- Rolling link that carries a robot's wrist and the two motors that drive it. Datum: wrist centre, x forward, bend axis along y.
- Rear: reducer output at x = −180, ring 64 across, spigot 45 × 3, threads for eight M3 on a 54 circle, and on that circle, at y = 27, a socket for a locating pin. Its fixed ring, 80 across, ends at x = −190 with 3 mm screw heads on it.
- Front: the wrist is 76 wide and bends ±125°. Bearing housings enter from both sides, with 52 mm flanges and pilots of 38 (left) and 36 (right).
- The bend reducer sits in the wrist, and its output bears on the right cheek's inner face at y = −39. Six M3 on a 44 circle pass through the right housing and the cheek into it; six more on a 44 circle hold the left housing to its cheek.
- Two motors, 40 square and 92 long, each drive a belt to the bend axis, one on each side, at 106.5 mm centres.
- Wires arrive through a 17 mm tube on the roll axis.
- On top: the bracket of an air valve, on two M4 at x = −140 and −106, y = 24. The valve's hose and wires come up through the wall beneath it.
- Sides: a cover on each, held by five M3. Under the left one the earth wire for the 200 V motors ends on an M4 screw.
- 3 kg acts 190 mm ahead of the wrist centre; peak torque is 43 N m in roll and 23 in bend.
- Quantity: 1,000 a year.

Everything here is set by fitting two 92 mm motors across a link not much wider than the wrist. They lie head to tail at x = −104.3, one 21.5 mm above the axis and one as far below, which leaves 3 mm between them. The body is then 94 mm wide and 100 high.

The fork is 78 mm wide inside, so the wrist has 1 mm each side, and its cheeks are 8 mm thick. The fork's root slopes back above and below, where the bent wrist swings in.

I cast it in A356 in sand; a core forms the box and the fork, with 4.5 mm walls. Five sides are machined. At the rear an 11 mm wall takes the reducer's screws, and an 84 mm recess, 5 mm deep, clears the screw heads on the fixed ring. A bore on the roll axis holds the wire tube.

The model, in CadQuery:

```python
"""Forearm."""

import math
import cadquery as cq

FOREARM_LENGTH = 300
METRIC = {3: dict(pitch=0.5, core=2.5, clear=3.4), 4: dict(pitch=0.7, core=3.3, clear=4.5), 5: dict(pitch=0.8, core=4.2, clear=5.5)}
DRAFT = 1.5
STOCK = 2.5  # on the machined faces of castings
LEAD_IN = 0.5
HOME_PIN = 4  # a gauge pin through two reamed holes sets each axis to its zero


def polar(r, angle, centre=(0, 0)):
    return centre[0] + r * math.cos(math.radians(angle)), centre[1] + r * math.sin(math.radians(angle))


def bolt_circle(d, count, first=0, centre=(0, 0)):
    return [polar(d / 2, first + 360 * k / count, centre) for k in range(count)]


def grid(first, second):
    return [(a, b) for a in first for b in second]


def oblong(a0, a1, b0, b1, r):
    """A rectangle with round corners, as four circles (a, b, r)."""
    return [(a0 + r, b0 + r, r), (a1 - r, b0 + r, r), (a1 - r, b1 - r, r), (a0 + r, b1 - r, r)]


def slot(at, d, travel, angle=0):
    return [(*polar(way * travel, angle, at), d / 2) for way in (-1, 1)]


def corners(*points):
    """A polygon (a, b, corner radius), anticlockwise, as the circles that round its corners."""
    circles = []
    for before, (a, b, r), after in zip(points[-1:] + points, points, points[1:] + points[:1]):
        back, on = (cq.Vector(p[0] - a, p[1] - b, 0).normalized() for p in (before, after))
        turn = on.cross(back).z
        circles.append((a + (back + on).x * r / abs(turn), b + (back + on).y * r / abs(turn), math.copysign(r, turn)))
    return circles


def swung(points, angle, centre=(0, 0)):
    """Points or circles turned by an angle and moved to a centre."""
    return [(*polar(math.hypot(a, b), angle + math.degrees(math.atan2(b, a)), centre), *rest) for a, b, *rest in points]


SIZE_17 = dict(outer=80, spline=64, length=26, inner_circle=54, inner_count=8, out_pilot=45)
SIZE_14 = dict(inner_circle=44, inner_count=6)
PILOT_DEPTH = 3.5
DOWEL_D = 3
DOWEL_SHANK = 6


def inner_holes(size, centre=(0, 0)):
    return bolt_circle(size["inner_circle"], size["inner_count"], 180 / size["inner_count"], centre)


def dowel_hole(size, centre=(0, 0)):
    return [polar(size["inner_circle"] / 2, 0, centre)]


SMALL_PLATE = 3
R_TUBE_SEAT = 17
R_SEAT = 94
FOREARM_REAR, FOREARM_FRONT, FOREARM_TOP, FOREARM_WALL = -190, -74, 50, 4.5
FOREARM_SEAT = R_SEAT + SIZE_17["length"] - FOREARM_LENGTH
FOREARM_HUB, FOREARM_POST, FOREARM_EARTHS = FOREARM_SEAT + 11, (0, -13.5), [(-132, -20)]
FORK_GAP = 39
CHEEK_FACE = 47
FOREARM_SIDE = [(-173, 9 - FOREARM_TOP, 9), (-92, 30 - FOREARM_TOP, 30), (0, 0, 43), (-92, FOREARM_TOP - 30, 30), (-173, FOREARM_TOP - 9, 9)]
CHEEK_SCREWS = [(33, 0), *grid([-58], (-36, 36)), *grid([-172], (-39, 39))]
WRIST_BELT_CENTRES, WRIST_MOTOR_Z = 106.5, 21.5
WRIST_MOTOR_X = -math.sqrt(WRIST_BELT_CENTRES**2 - WRIST_MOTOR_Z**2)
WRIST_PLATE_SEAT, WRIST_PLATE_SCREWS = CHEEK_FACE - SMALL_PLATE, [(-27.5, -13), (-27.5, 12), (27.5, -6)]
FORK_LID_SCREWS = grid([0], (-29, 29))
CARTRIDGE_FLANGE_D = 52
CARTRIDGE_PILOT = 36
CARTRIDGE_SEAT = 43.5
TRUNNION_PILOT, TRUNNION_SEAT = 38, 45
WRIST_BELT_ANGLE = math.degrees(math.atan2(WRIST_MOTOR_Z, WRIST_MOTOR_X))
TRUNNION_SCREWS = bolt_circle(44, 6)
B_CLOCK = 180 / SIZE_14["inner_count"] - WRIST_BELT_ANGLE  # the bend reducer (B) and the right bearing housing are turned so that their belt, too, runs between the screw heads
R_HOME, B_HOME = (0, -52.5), [(0, 33)]
B_MARK, B_MARK_TOP, B_MARK_SCREW, B_MARK_HOLE = (-14, 10), 45, (-9, -43), (4, -43)  # a pad on the right cheek and a screw head on the wrist show where B stands
COLLAR_SCREW, COLLAR_SCREW_SEAT = (-176, 0), FOREARM_TOP - 2
VALVE_PAD = FOREARM_TOP + 1
BRACKET_SCREWS = [(-140, 24), (-106, 24)]
VALVE_SLOT = oblong(-142, -128, -12, 7.5, 6)  # lies wholly under the valve
PLANES = {"X": "YZ", "Y": "XZ", "Z": "XY"}


def sign(up):
    return 1 if up[0] == "+" else -1


def spot(up, level, at=(0, 0)):
    a, b = at
    return cq.Vector(*{"X": (level, a, b), "Y": (a, level, b), "Z": (a, b, level)}[up[-1]])


def seat(up, level, at=(0, 0), turn=200):
    """The place of a part that stands on a face; turn is the angle of its x axis among the face's coordinates."""
    return cq.Plane(spot(up, level, at), spot(up, 0, polar(1, turn)), spot(up, sign(up)))


def tangents(outline, grow=0):
    """An outline is a band laid anticlockwise round circles (a, b, r); r < 0 is an inside corner. Gives each arc's start, middle and end."""
    normals = []
    for (a, b, r), (a2, b2, r2) in zip(outline, outline[1:] + outline[:1]):
        normals.append(math.degrees(math.atan2(b2 - b, a2 - a) - math.acos((r - r2) / math.hypot(a2 - a, b2 - b))))
    arcs = []
    for (a, b, r), start, end in zip(outline, normals[-1:] + normals, normals):
        sweep = (end - start) % 360 if r > 0 else -((start - end) % 360)
        arcs.append([polar(r + grow, start + sweep * share, (a, b)) for share in (0, 0.5, 1)])
    return arcs


def band(outline, axis, level, grow=0):
    if len(outline) == 1:
        a, b, r = outline[0]
        return cq.Workplane(seat("+" + axis[-1], level, (a, b))).circle(r + grow).val()
    arcs = tangents(outline, grow)
    path = cq.Workplane(PLANES[axis[-1]], origin=spot(axis, level).toTuple()).moveTo(*arcs[0][0])
    for (_, middle, end), after in zip(arcs, arcs[1:]):
        path = path.threePointArc(middle, end).lineTo(*after[0])
    return path.threePointArc(*arcs[-1][1:]).close().val()


def prism(outline, axis, start, end):
    return cq.Solid.extrudeLinear(band(outline, axis, start), [], spot(axis, end - start))


def drafted(outline, axis, parting, *ends):
    """A prism that narrows from the parting to one end or to two."""
    levels = sorted([parting, *ends])
    return cq.Solid.makeLoft([band(outline, axis, v, -abs(v - parting) * math.tan(math.radians(DRAFT))) for v in levels], True)


def rod(d, axis, start, end, at=(0, 0)):
    return prism([(*at, d / 2)], axis, start, end)


def turned(profile, place):
    """A solid of revolution about z from its corners (diameter, z)."""
    solid = cq.Workplane("XZ").polyline([(d / 2, z) for d, z in profile]).close().revolve(360, (0, 0, 0), (0, 1, 0))
    return solid.val().moved(cq.Location(place))


REAM_STOCK, REAM_RUN_OUT, TAP_RUN_OUT = 0.2, 1, 2  # the last in pitches


def flat(up, level, outline, clear=STOCK + 6):
    """A face or pocket floor, free for `clear` above it."""
    return [prism(outline, up, level, level + sign(up) * clear)]


def bore(up, level, at, d, depth, lead=LEAD_IN):
    mouth = [(d, -lead), (d + 2 * lead, 0)] if lead else [(d, 0)]
    return [turned([(0, -depth), (d, -depth), *mouth, (0, 0)], seat(up, level, at))]


def drilled(up, level, points, d, depth, core=0, more=0):
    """Holes; a core drill may run on by `more` below them."""
    foot = [(0, -depth - more), (core, -depth - more), (core, -depth)] if more else [(0, -depth)]
    return [turned([*foot, (d, -depth), (d, 0), (0, 0)], seat(up, level, at)) for at in points]


def reamed(up, level, points, d, depth):
    return drilled(up, level, points, d, depth, round(d - REAM_STOCK, 1), REAM_RUN_OUT)


def tapped(up, level, points, d, depth):
    return drilled(up, level, points, d, depth, METRIC[d]["core"], TAP_RUN_OUT * METRIC[d]["pitch"])


def spotfaced(up, level, points, d, clear):
    """Counterbores: level is the seat of the head."""
    return [rod(d, up, level, level + sign(up) * clear, at) for at in points]


def machine(piece, features):
    for cutters in features.values():
        piece = piece.cut(cq.Workplane().newObject(cutters))
    return piece


def fork_gap(stock):
    """Between the cheeks; it slopes back above and below, where the wrist's nose swings in."""
    root = corners((FOREARM_FRONT + stock, 36 - stock, 6), (FOREARM_FRONT + stock, stock - 36, 6), (FOREARM_FRONT - 22, -66, 3), (70, -66, 3), (70, 66, 3), (FOREARM_FRONT - 22, 66, 3))
    return prism(root, "Y", stock - FORK_GAP, FORK_GAP - stock)


def forearm_skin():
    collar = turned([(0, FOREARM_REAR - 9), (106, FOREARM_REAR - 9), (106, -181), (92, -176), (0, -176)], seat("+X", 0, (0, 0), 90))
    valve_pad = cq.Workplane(obj=drafted(oblong(-150, -96, 40, VALVE_PAD + 2, 4), "Y", 0, -33, 33))
    return (
        cq.Workplane(obj=drafted(FOREARM_SIDE, "Y", 0, -CHEEK_FACE - STOCK, CHEEK_FACE + STOCK))
        .union(collar.intersect(drafted(oblong(FOREARM_REAR - STOCK - 1, -160, -70, 70, 5), "Y", 0, -60, 60)))
        .union(valve_pad.faces("<Y or >Y").edges().fillet(2))
        .union(drafted(oblong(*B_MARK, 30, B_MARK_TOP + STOCK, 3), "Y", 0, -CHEEK_FACE - STOCK))
    )


def forearm_room():
    top, front = FOREARM_TOP - FOREARM_WALL, FOREARM_FRONT - 7
    main = corners((FOREARM_HUB + 2, -top, 5), (front - 8, -top, 5), (front, 11 - top, 5), (front, top - 11, 5), (front - 8, top, 5), (FOREARM_HUB + 2, top, 5))
    room = (
        cq.Workplane(obj=drafted(main, "Y", 0, -FORK_GAP, FORK_GAP))
        .union(prism(oblong(WRIST_MOTOR_X - 22.5, WRIST_MOTOR_X + 22.5, -43, 43, 4), "Y", -56, 56))
        .union(prism(oblong(FOREARM_HUB + 4, WRIST_MOTOR_X - 33, -33, 33, 7), "Y", -56, 56))
        .union(rod(SIZE_17["spline"] - 3, "X", FOREARM_REAR - 9, FOREARM_SEAT - 2))
        .union(rod(62, "X", front - 5, FOREARM_FRONT + 8))
    )
    for y, z in FORK_LID_SCREWS:
        room = room.cut(prism(slot((y, z * 1.15), 9, 4.35, 90), "X", front, FOREARM_FRONT + 8))
    return room.union(fork_gap(1.5))


def cheek(up, pilot, flange_seat):
    """The left cheek carries the upper motor, which turns the tool (T), the right one the lower, which bends the wrist (B)."""
    side = sign(up)
    pocket = [(x, side * z, r) for x, z, r in oblong(WRIST_MOTOR_X - 35, WRIST_MOTOR_X + 35, 0.5, 42.5, 5.5)][::side]
    return {
        f"cheek face {up}": flat(up, side * CHEEK_FACE, oblong(-182.5, 56, -62, 62, 9)),
        f"plate pocket {up}": flat(up, side * WRIST_PLATE_SEAT, pocket, 3),
        f"hub face {up}": flat(up, -side, oblong(FOREARM_HUB, WRIST_MOTOR_X - 36, -35, 35, 6.5), CHEEK_FACE + 1),
        f"flange seat {up}": bore(up, side * CHEEK_FACE, (0, 0), CARTRIDGE_FLANGE_D + 1, CHEEK_FACE - flange_seat, 0),
        f"cartridge pilot {up}": bore(up, side * flange_seat, (0, 0), pilot, flange_seat - FORK_GAP + STOCK),
        f"plate threads {up}": tapped(up, side * WRIST_PLATE_SEAT, [(WRIST_MOTOR_X + x, side * (WRIST_MOTOR_Z + z)) for x, z in WRIST_PLATE_SCREWS], 3, 7),
        f"cover threads {up}": tapped(up, side * CHEEK_FACE, CHEEK_SCREWS, 3, 9),
    }


FOREARM_CUTS = {
    **cheek("+Y", TRUNNION_PILOT, TRUNNION_SEAT),
    "trunnion threads": tapped("+Y", TRUNNION_SEAT, swung(TRUNNION_SCREWS, WRIST_BELT_ANGLE), 3, 9),
    "home pin hole": reamed("+Y", CHEEK_FACE, B_HOME, HOME_PIN, 10),
    "earth thread": tapped("+Y", CHEEK_FACE, FOREARM_EARTHS, 4, 10),
    **cheek("-Y", CARTRIDGE_PILOT, CARTRIDGE_SEAT),
    "reducer B screw holes": drilled("-Y", -CARTRIDGE_SEAT, swung(inner_holes(SIZE_14), B_CLOCK), METRIC[3]["clear"], 7),
    "rear face": flat("-X", FOREARM_REAR, [(0, 0, 60)]),
    "screw head recess": bore("-X", FOREARM_REAR, (0, 0), SIZE_17["outer"] + 4, 5),
    "reducer seat": bore("-X", FOREARM_REAR + 5, (0, 0), SIZE_17["spline"] + 2, FOREARM_SEAT - FOREARM_REAR - 5, 0),
    "reducer pilot": bore("-X", FOREARM_SEAT, (0, 0), SIZE_17["out_pilot"], PILOT_DEPTH),
    "tube seat": bore("-X", FOREARM_SEAT + PILOT_DEPTH, (0, 0), R_TUBE_SEAT, 11),
    "reducer screw holes": drilled("-X", FOREARM_SEAT, inner_holes(SIZE_17), METRIC[3]["clear"], 15),
    "reducer dowel hole": reamed("-X", FOREARM_SEAT, dowel_hole(SIZE_17), DOWEL_D, DOWEL_SHANK),
    "post thread": tapped("-X", FOREARM_SEAT + PILOT_DEPTH, [FOREARM_POST], 4, 12),
    "key notch": flat("-X", FOREARM_REAR + 22, [(*R_HOME, 5), (0, R_HOME[1] - 9, 5)], 22),  # turned over each screw of the ring that holds the roll reducer, to let the key in; it also takes the shank of the home pin
    "fork": flat("+X", FOREARM_FRONT, oblong(-FORK_GAP, FORK_GAP, -64, 64, 11), 120),
    "lid threads": tapped("+X", FOREARM_FRONT, FORK_LID_SCREWS, 3, 8.5),
    "valve pad": flat("+Z", VALVE_PAD, oblong(-162, -84, -46, 46, 10)),
    "valve slot": flat("+Z", VALVE_PAD - 7, VALVE_SLOT, 7),
    "bracket threads": tapped("+Z", VALVE_PAD, BRACKET_SCREWS, 4, 8),
    "collar screw seat": spotfaced("+Z", COLLAR_SCREW_SEAT, [COLLAR_SCREW], 12, 6),
    "collar screw thread": tapped("+Z", COLLAR_SCREW_SEAT, [COLLAR_SCREW], 5, 7.5),
    "mark pad": flat("+Z", B_MARK_TOP, oblong(B_MARK[0] - 4, B_MARK[1] + 4, -CHEEK_FACE - 4, 4 - FORK_GAP, 5.5)),
    "mark thread": tapped("+Z", B_MARK_TOP, [B_MARK_SCREW], 3, 6),
    "mark hole": drilled("+Z", B_MARK_TOP, [B_MARK_HOLE], 3, 4),
}

result = machine(forearm_skin().cut(forearm_room()), FOREARM_CUTS)
```
